An electric cylinder tilts our robot's column through a 14 mm eye pin behind it. Please design the lug that holds one end of that pin; a pair is used, one on the outer face of each column plate.

Datum is the column's centre line at the height of the pin. The pin's axis lies 78 mm behind it, square to the plate. The plate is 12 mm thick aluminium and ends 38 mm behind the line. It has three M5 threads at heights -18, 0 and +18 mm and two reamed 6 mm holes at ±9 mm, all 31.5 mm behind the line. An 18 mm washer bears on the lug's outer face round the pin. On one of the two plates the foot of another lug, 7 mm thick, reaches to 25 mm behind the line, at heights from -24 to +32 mm.

One lug takes 820 N, push or pull, at up to 57 degrees from level as seen on the plate. Indoors; 20 a year.

The eye overhangs the hole row by 78 - 31.5 = 46.5 mm, so the steep load bends the lug: 820 N x sin 57° is 688 N across it. A flat 8 mm plate of 6061-T6 is enough. It tapers from 52 mm at its back to a nose of 14 mm radius round the eye. Across the row of holes it is 49 mm deep, and the metal between them sees about 20 MPa.

The joint is the harder part. The same load turns the lug with 32 N m on two dowels only 18 mm apart, about 2,000 N on each, or 72 MPa in shear. So both dowel holes are reamed through lug and plate together, and the three M5 screws, in 5.5 mm holes, only clamp.

The outline is cut by laser and needs no bend. The 14 mm eye is reamed in line with that of the opposite lug. The back edge lies on the plate, 6 mm past the hole row toward the column's centre line. That is 25.5 mm behind the line, and clears the other lug's foot by 0.5 mm, so it can't go further in.

CAD program (build123d, mm):

```python
"""Rear lug."""

import math
from build123d import *

REAR_BALL = (78, 0, 208)
CLEARANCE = {3: 3.4, 4: 4.5, 5: 5.5, 6: 6.6, 8: 9}
DOWEL_D = 6
LUG_T = 8
REAR_LUG_DOWELS = (31.5, (-9, 9))
REAR_LUG = (25.5, 52, 14, (31.5, (-18, 0, 18)), REAR_LUG_DOWELS)  # x of its back, height there, nose radius, x and heights of its screws, and its dowels
EYE_BORE = 14


def on_lug(row, pin):
    """A row of the lug's screws or dowels, placed from its eye."""
    return [(abs(pin[0] - row[0]), step) for step in row[1]]


def tangent(corner, radius):
    """Where a line from a corner touches a circle about the origin, turning anticlockwise from the corner."""
    turn = math.atan2(corner[1], corner[0]) + math.acos(radius / math.hypot(*corner))
    return radius * math.cos(turn), radius * math.sin(turn)


def lug_outline(back, height, radius):
    """A lug with its eye on the origin and its back at x = back."""
    x, y = tangent((back, height / 2), radius)
    with BuildSketch() as outline:
        with BuildLine():
            Polyline((x, -y), (back, -height / 2), (back, height / 2), (x, y))
            ThreePointArc((x, y), (-radius, 0), (x, -y))
        make_face()
    return outline.sketch


lug = REAR_LUG
pin = REAR_BALL

back, height, radius, screws, dowels = lug
with BuildPart() as plate:
    extrude(lug_outline(abs(pin[0] - back), height, radius), amount=LUG_T, dir=(0, 0, 1))
    Hole(EYE_BORE / 2)
    for row, d in ((screws, CLEARANCE[5]), (dowels, DOWEL_D)):
        with Locations(*on_lug(row, pin)):
            Hole(d / 2)

result = plate.part
```
